The first gear of a hobby servo sits on a 1.5 mm motor shaft that stands 3.9 mm out of the motor's face, and it must pass with the motor into a 4 mm hole, which narrows to 3.78 mm at the shaft's end. It drives a 1 mm wide brass wheel with 46 teeth (module 0.3, 20°, profile shift -0.45), whose axis is 8.25 mm away and whose rim lies 2.4 to 3.4 mm above the motor's face, with 0.2 mm of end play upward. The motor's own boss takes up the first 1 mm; it runs at 15,500 rpm in grease and gives 6.6 mN m when stalled.

At 8.25 mm centres and module 0.3 the two gears share 55 teeth, so the pinion has nine. Nine plain teeth would be badly undercut. A profile shift of +0.45 nearly cures that and matches the wheel's -0.45. The tips are cut back a little to keep a land, which makes the pinion 3.51 mm across, 0.13 mm clear of the hole at its narrow end.

I choose 42CrMo4 bar at 30 HRC, turned, reamed and hobbed. Against brass, with 6.6 mN m / 1.35 mm = 4.9 N on the teeth, it needs no further hardening.

The bore is 1.49 mm for a press on the shaft and leaves 0.36 mm of steel under the tooth roots. The pinion is 2.4 mm long, more than the wheel needs, for a longer grip on the shaft. Set flush with the shaft's end, it clears the motor's boss by 0.5 mm.

The model, in CadQuery:

```python
"""Motor pinion; z = 0 is its end toward the motor, 1.5 mm above the motor's face."""

import math
import cadquery as cq

MESH_1 = (0.3, 20, (9, 0.45), (46, -0.45))  # the finest hob is module 0.3, so not module 0.25
BACKLASH = 0.02  # off each tooth
MOTOR_PINION_W, MOTOR_PINION_BORE = 2.4, 1.49


def pinion(mesh):
    return *mesh[:2], *mesh[2]


def tip_d(gear):
    """The pinions are topped, so that their teeth keep a land."""
    module, _, teeth, shift = gear
    return module * (teeth + 2 + 2 * shift - (0.2 if shift > 0 else 0))


def polar(radius, angle):
    return radius * math.cos(angle), radius * math.sin(angle)


def half_tooth(gear, r):
    """The angle from the middle of an involute tooth to its flank, at radius r."""
    module, angle, teeth, shift = gear
    alpha = math.radians(angle)
    thickness = module * (math.pi / 2 + 2 * shift * math.tan(alpha)) - BACKLASH
    roll = math.acos(min(module * teeth / 2 * math.cos(alpha) / r, 1))
    return thickness / (module * teeth) + math.tan(alpha) - alpha - math.tan(roll) + roll


def toothed(gear):
    """The outline of involute teeth, with one tooth on +x."""
    module, _, teeth, shift = gear
    r_tip, r_root = tip_d(gear) / 2, module * (teeth - 2.5 + 2 * shift) / 2
    pitch, r_flank, foot = 2 * math.pi / teeth, r_root + 0.4 * module, half_tooth(gear, r_root)
    toe = min(foot + 0.35 * module / r_root, foot + 0.8 * (pitch / 2 - foot))
    radii = [r_flank + (r_tip - r_flank) * k / 4 for k in range(5)]

    outline = cq.Workplane("XY").moveTo(*polar(r_root, -toe))
    for k in range(teeth):
        middle = k * pitch
        rising = [polar(r, middle - half_tooth(gear, r)) for r in radii]
        falling = [polar(r, middle + half_tooth(gear, r)) for r in reversed(radii)]
        outline = (
            outline
            .bezier([polar(r_root, middle - toe), polar(r_root, middle - foot), rising[0]])
            .spline(rising)
            .threePointArc(polar(r_tip, middle), falling[0])
            .spline(falling)
            .bezier([falling[-1], polar(r_root, middle + foot), polar(r_root, middle + toe)])
            .threePointArc(polar(r_root, middle + pitch / 2), polar(r_root, middle + pitch - toe))
        )
    return outline.close()


result = (
    toothed(pinion(MESH_1))
    .extrude(MOTOR_PINION_W)
    .cut(cq.Workplane("XY").circle(MOTOR_PINION_BORE / 2).extrude(MOTOR_PINION_W))
)
```
